- Sits on a robot's 12 mm elbow shaft, between a turning pulley and the forearm's side plate. It keeps the pulley in place endwise and its belt from running off.
- Datum: the forearm's middle plane. The pulley's outer face is at x = 39.2 and the plate's inner face at x = 45.5.
- The belt is 9 mm wide, ends at x = 37.7, and its back runs at 40 mm diameter.
- Four nuts of 7.9 mm diameter stand 2 mm out of the plate on a 28 mm circle. The ends of their screws reach x = 42.5.
- The shaft and plate turn together; the pulley turns slowly against them. Side load is only what a wandering belt gives.
- No lubrication after assembly. 200 a year.

The pulley rubs on this piece without grease, so it is acetal, turned from rod.

The shape follows from two needs that clash. Guiding the belt takes a disc larger than 40 mm, but the nuts and screw ends fill the space near the plate. So the spacer is stepped. A 44 mm flange, 1.5 mm thick, lies next to the pulley and stands 2 mm above the belt's back. It ends at x = 40.9, which is 1.6 mm short of the screw ends.

From there an 18 mm hub reaches to the plate. The nuts' inner edges lie at 14 - 3.95 = 10.05 mm radius, so the hub passes them with 1 mm to spare.

Total length is 6.0 mm in a gap of 6.3, which leaves play for the pulley to turn. The bore is 12.1 mm and slides on the shaft.

CAD program (build123d, mm):

```python
"""Elbow spacer. Z is the shaft's axis: z = 0 is the flange's face toward the pulley, at x = 39.4 from the forearm's middle plane, and z runs toward the plate."""

from build123d import *

END_PLAY = 0.1
EDGE = 0.5  # lead-in chamfer where none is given; the spacer's are 0.3
SHOULDER_D = 16
ELBOW_D = 12
RELAY_X = 17.2
RELAY_W = {SHOULDER_D: 21, ELBOW_D: 22}
WASHER_D = 44
SPACER_X, SPACER_T = RELAY_X + RELAY_W[ELBOW_D] + 0.2, 1.5
FORE_X = 45.5


def figure(plane, corners):
    """A sketch through corners (x, y) or (x, y, radius)."""
    with BuildSketch(plane) as sketch:
        Polygon(*[c[:2] for c in corners], align=None)
        for x, y, radius in (c for c in corners if len(c) > 2 and c[2]):
            fillet(sketch.vertices().sort_by_distance((x, y, 0))[0], radius)
    return sketch.sketch


def spun(outline, mode=Mode.ADD):
    """Revolves an outline of (radius, z) about Z."""
    revolve(figure(Plane.XZ, outline), Axis.Z, mode=mode)


def stepped(steps, bore=0, edge=EDGE, mode=Mode.ADD):
    """Revolves steps (diameter, z from, z to) round a bore, with a chamfer at each end."""
    outline = [p for d, z0, z1 in steps for p in ((d / 2, z0), (d / 2, z1))]
    (r0, z0), (r1, z1), r = outline[0], outline[-1], bore / 2
    inside = [(r + edge, z1), (r, z1 - edge), (r, z0 + edge), (r + edge, z0)] if bore else [(0, z1), (0, z0)]
    spun([(r0 - edge, z0), (r0, z0 + edge), *outline[1:-1], (r1, z1 - edge), (r1 - edge, z1), *inside], mode)


with BuildPart() as spacer:
    stepped([(WASHER_D, 0, SPACER_T), (18, SPACER_T, FORE_X - SPACER_X - END_PLAY)], ELBOW_D + 0.1, 0.3)

result = spacer.part
```
